Hang a plasma torch's breakaway mount from the lower end of a vertical bar that moves up and down.

Datum: the bar's lower end and front face, on its centre line; y forward, z up. The bar is 38 wide. It has M6 threads at z = 53 and 83, and 4 mm pins at z = 38 and 68 that stand out 8. The mount's top face lies at z = 0, with the torch's axis at y = 117. Two M6 screws come up through the mount at x = ±10, y = 61. The torch's clamp above the mount comes as near as y = 92, and nearer when it tips.

At the top of the stroke, everything above z = 31 slides behind a sheet cover at y = 12. The load is 4 kg on the torch's axis, plus 50 N in any direction at the tip, 53 below the datum, where the mount gives way. Heat and spatter come from below. The torch must return to its place after removal. 200 a year.

The bar is upright and the mount's face is level, so I start from a stock aluminium angle, 100 x 75 x 10, sawn 38 wide to match the bar. It comes with its corner made. Four kilograms and the 50 N together, at 117 mm, bend the short leg with about 10 N m, or 16 MPa in a 38 x 10 section, so strength isn't in doubt.

The long leg goes up the bar. It is 10 thick and passes behind the cover with 2 mm to spare, which leaves no room for screw heads. They sink into counterbores 6 deep, with 4 mm of metal under them. Two reamed holes fit the bar's pins, so the torch comes back to the same place.

The short leg ends at y = 75, 17 mm short of the torch's clamp, which leaves it room to tip. It is tapped M6 right through for the mount's screws. The long leg is machined in one set-up, and the short one is tapped in a jig.

CAD program (OpenSCAD, mm):

```openscad
// Torch holder.

$fn = 96;
eps = 0.01;

CLEARANCE = 6.6;  // M6
COUNTERBORE = 11;
CRASH_M = 6;
Z_RAIL_TOP = 28;  // the height of the block on the rail behind the bar
DOWEL_D = 4;
DOWEL_FREE = DOWEL_D + 0.03;
SLIDE_WING = 13;
SLIDE_FRONT = -Z_RAIL_TOP - SLIDE_WING;
Z_BAR_W = 38;
Z_BAR_T = 12;
TORCH_Y = -170;

// the torch holder, of angle 100 x 75 x 10; heights from its underside
ARM_H = 100;
ARM_L = 75;
ARM_T = 10;
ARM_SINK = 6;
ARM_SCREWS = [53, 83];
ARM_DOWELS = [38, 68];
ARM_BACK = SLIDE_FRONT - Z_BAR_T - TORCH_Y;  // from the torch's axis
CRASH_SCREWS = [[-10, 56], [10, 56]];


// A hole into the front of the long leg, at height z.
module drilled(d, z, depth) {
    translate([0, ARM_T + eps, z])
        rotate([90, 0, 0])
            cylinder(d = d, h = depth + eps);
}

module counterbored(z) {
    drilled(CLEARANCE, z, ARM_T + eps);
    drilled(COUNTERBORE, z, ARM_SINK);
}

// Its heel is the origin. The long leg is screwed and dowelled to the Z bar;
// the mount hangs under the short one.
module torch_holder() {
    difference() {
        union() {
            translate([-Z_BAR_W / 2, 0, 0])
                cube([Z_BAR_W, ARM_T, ARM_H]);
            translate([-Z_BAR_W / 2, 0, 0])
                cube([Z_BAR_W, ARM_L, ARM_T]);
        }
        for (z = ARM_SCREWS)
            counterbored(z);
        for (z = ARM_DOWELS)
            drilled(DOWEL_FREE, z, ARM_T + eps);
        for (p = CRASH_SCREWS)
            translate([-p[0], ARM_BACK - p[1], -eps])
                cylinder(d = CRASH_M, h = ARM_T + 2 * eps);
    }
}

torch_holder();
```
